A drone's lift motor hangs its whole rotor on this shaft. Take the top face of the aluminium rotor cap as zero, and measure downward.

- The cap has a 15.000 mm bore, 15 deep. The shaft must stay fixed in it.
- Two 6002 bearings (15 mm bore, 9 wide) have their inner rings at 15 to 24 and 41 to 50 mm, with a spacer between them. An M6 screw and washer clamp the rings from below.
- The propeller hub lies on the cap and leaves a round hole, 20.1 mm across and 15 deep, on the axis.

Thrust pulls the cap upward with 340 N. Pitching the aircraft at full speed adds a tilting moment of up to 30 N·m. Motor torque goes from cap to hub and bypasses the shaft. Speed is 3,333 rpm at most, in rain and spray. Make 1,600 a year.

Thrust shouldn't hang on a press fit, so the shaft has a head, 20 mm across and 3 high, on top of the cap. The cap lifts the head, and the screw below passes the pull to the lower bearing.

I turn it from 42CrMo4 and grind the two fits: 15.005 mm in the bearings and 15.035 in the cap, a press of 0.035. Reliefs of 14.5 mm, each 1.5 long, let the wheel run out beside the seat. The one next to the upper bearing is the weakest section under the tilting moment: 30,000 / 299 = 100 MPa, low for this steel.

The shaft ends at 49.5 mm, half a millimetre inside the lower ring, so that the washer bears on the ring and not on the shaft. The M6 thread is 13 deep. Zinc plating protects it, with the fits masked.

CAD program (build123d, mm):

```python
"""Rotor shaft. Ground on its journal and on its seat in the cap. Z points up, and the cap's top face is at z = 91 (BELL_TOP)."""

from build123d import *

PITCH = {3: 0.5, 4: 0.7, 5: 0.8, 6: 1, 8: 1.25, 10: 1.5}
BEARING = (15, 32, 9)
BEARING_Z = (41, 67)
BELL_TOP = 91
SHAFT_HEAD = (20, 3)
SHAFT_THREAD = 13
SHAFT_NECK, SHAFT_RELIEF = 14.5, 1.5  # the grinding wheel runs out in two reliefs
JOURNAL_OVER = 0.005
SHAFT_OVER = 0.035
UP = (Align.CENTER, Align.CENTER, Align.MIN)


def outline(points, radius=0):
    """A face through points (x, y) or (x, y, corner radius)."""
    if sum(a[0] * b[1] - b[0] * a[1] for a, b in zip(points, [*points[1:], points[0]])) < 0:
        points = points[::-1]
    face = Face(Wire.make_polygon([(p[0], p[1], 0) for p in points]))
    for p in points:
        if r := p[2] if len(p) > 2 else radius:
            face = face.fillet_2d(r, [face.vertices().sort_by_distance((p[0], p[1], 0))[0]])
    return face


def turned(profile, mode=Mode.ADD):
    """Revolves a half section of points (r, z) or (r, z, corner radius) about Z."""
    revolve(Plane.XZ * outline(profile), Axis.Z, mode=mode)


def posts(places, way, d, length, end_d=None, mode=Mode.ADD):
    """Round or tapered posts that start at places and run along way."""
    with Locations(*[Plane(p, z_dir=way) for p in places]):
        if end_d is None:
            Cylinder(d / 2, length, align=UP, mode=mode)
        else:
            Cone(d / 2, end_d / 2, length, align=UP, mode=mode)


def holes(places, way, d, depth, end_d=None):
    posts(places, way, d, depth, end_d, Mode.SUBTRACT)


def tapped(places, way, d, depth):
    """Blind threads, with the tap drill two pitches deeper."""
    holes(places, way, d, depth)
    holes(places, way, d - PITCH[d], depth + 2 * PITCH[d])


Z = Vector(0, 0, 1)
BASE_TOP = BEARING_Z[1] + BEARING[2]

r, seat, head, top, low = (BEARING[0] + JOURNAL_OVER) / 2, (BEARING[0] + SHAFT_OVER) / 2, SHAFT_HEAD[0] / 2, BELL_TOP + SHAFT_HEAD[1], BEARING_Z[0] + 0.5
neck = SHAFT_NECK / 2
with BuildPart() as shaft:
    turned([(0, low), (r - 0.6, low), (r, low + 0.6), (r, BASE_TOP), (neck, BASE_TOP), (neck, BASE_TOP + SHAFT_RELIEF), (seat, BASE_TOP + SHAFT_RELIEF), (seat, BELL_TOP - SHAFT_RELIEF),
            (neck, BELL_TOP - SHAFT_RELIEF), (neck, BELL_TOP), (head, BELL_TOP), (head, top - 0.5), (head - 0.5, top), (0, top)])
    tapped([(0, 0, low)], Z, 6, SHAFT_THREAD)

result = shaft.part
```
